- Double gear in a small servo. It slows the motor 4:1, then drives the next wheel at a further 3:1.
- It turns on a fixed steel pin of 2 mm. Heights are along that pin.
- Input: a 30-tooth idler, module 0.4, 20 degrees, profile shift -0.4, teeth at 6.9 to 9.2 mm, centre 13.76 mm away. The motor's pinion before it has 10 teeth.
- Output: a 27-tooth wheel, module 0.6, 25 degrees, profile shift -0.2, teeth at 2.7 to 5.2 mm, centre 10.8 mm away.
- Case bosses bound it at 2.3 and 9.4 mm. Round the output wheel's axis stands another boss, 2.2 mm in radius, beside the input teeth.
- Up to 1,700 rpm at 7.4 V, greased. In a stall it carries 34 N mm.
- Three servos per robot, so 150,000 a year.

The ratios fix the teeth: 40 at module 0.4 and 9 at module 0.6, moulded in one piece so that nothing can slip between them.

The small pinion decides the material. In a stall its teeth carry 34 / 2.7 = 12.6 N; over 2.5 mm of width, with a form factor of about 0.3, that is 28 MPa. Glass-filled PA6 takes it with room to spare. A profile shift of +0.2 thickens these teeth and leaves 1 mm between their roots and the bore.

The large wheel has a shift of -0.2. Its tips lie at 8.34 mm and pass the neighbouring boss by about 0.3 mm.

The bore is 2.1 mm. The gear is 6.7 mm long and has 0.4 mm of end play in all. A hollow 0.9 mm deep thins the large wheel between hub and rim, so that it cools evenly. A ring gate on the hub fills it alike all round, and both sets of teeth lie in the same mould half, which keeps them concentric.

The part in CadQuery (millimetres):

```python
"""First gear."""

import math
import cadquery as cq

LEAD_IN = 0.3  # chamfers on holes and shaft ends
GEAR_BORE = 2.1
STUB = (25, 0.85, 1.25)
FINE = (20, 1.05, 1.35)
BACKLASH, ROOT_ROUND, RIM = 0.12, 0.35, 2.4  # in modules: off each tooth; the height of the round root; what a wheel keeps under its roots
FIRST_WHEEL = (40, 0.4, -0.2, FINE)
SECOND_PINION = (9, 0.6, 0.2, STUB)
FIRST_LAYER = (6.9, 9.2)
SECOND_LAYER = (2.7, 5.2)
END_PLAY = 0.2


def polar(length, angle):
    return length * math.cos(math.radians(angle)), length * math.sin(math.radians(angle))


def turned(profile):
    """A body round Z from (r, z) corners."""
    return cq.Workplane("XZ").polyline(profile).close().revolve(360, (0, 0, 0), (0, 1, 0))


def tip_radius(count, module, shift, form):
    return module * (count / 2 + shift + form[1])


def root_radius(count, module, shift, form):
    return module * (count / 2 + shift - form[2])


def rim_radius(rim):
    """How far out a wheel may be dished."""
    return root_radius(*rim) - RIM * rim[1]


def teeth(count, module, shift, form, z0, z1):
    """An involute gear with round roots, and a tooth on +X."""
    alpha = math.radians(form[0])
    base, tip, root = module * count / 2 * math.cos(alpha), tip_radius(count, module, shift, form), root_radius(count, module, shift, form)
    start = max(base, root + ROOT_ROUND * module)
    middle = (start + tip) / 2

    def involute(angle):
        return math.tan(angle) - angle

    def half_tooth(r):
        return math.degrees((math.pi / 2 + 2 * shift * math.tan(alpha) - BACKLASH) / count + involute(alpha) - involute(math.acos(min(base / r, 1))))

    outline = cq.Workplane("XY", origin=(0, 0, z0)).moveTo(*polar(start, -half_tooth(start)))
    for k in range(count):
        turn = 360 * k / count
        outline = (
            outline
            .threePointArc(polar(middle, turn - half_tooth(middle)), polar(tip, turn - half_tooth(tip)))
            .lineTo(*polar(tip, turn + half_tooth(tip)))
            .threePointArc(polar(middle, turn + half_tooth(middle)), polar(start, turn + half_tooth(start)))
            .threePointArc(polar(root, turn + 180 / count), polar(start, turn + 360 / count - half_tooth(start)))
        )
    return outline.close().extrude(z1 - z0)


def dish(r0, r1, floor, face):
    return turned([(r0, face), (r1, face), (r1 - 0.1, floor), (r0 + 0.1, floor)])


def bore(r, mouth, floor, lead_in):
    """A round seat with a chamfered mouth."""
    return turned([(0, mouth), (r + lead_in, mouth), (r, mouth + lead_in), (r, floor), (0, floor)])


FIRST_DISH = (2.4, rim_radius(FIRST_WHEEL), FIRST_LAYER[1] - 0.9)

foot = SECOND_LAYER[0] - END_PLAY

result = (
    teeth(*FIRST_WHEEL, *FIRST_LAYER)
    .union(teeth(*SECOND_PINION, foot, FIRST_LAYER[0]))
    .cut(dish(*FIRST_DISH, FIRST_LAYER[1]))
    .cut(bore(GEAR_BORE / 2, foot, FIRST_LAYER[1], LEAD_IN))
)
```
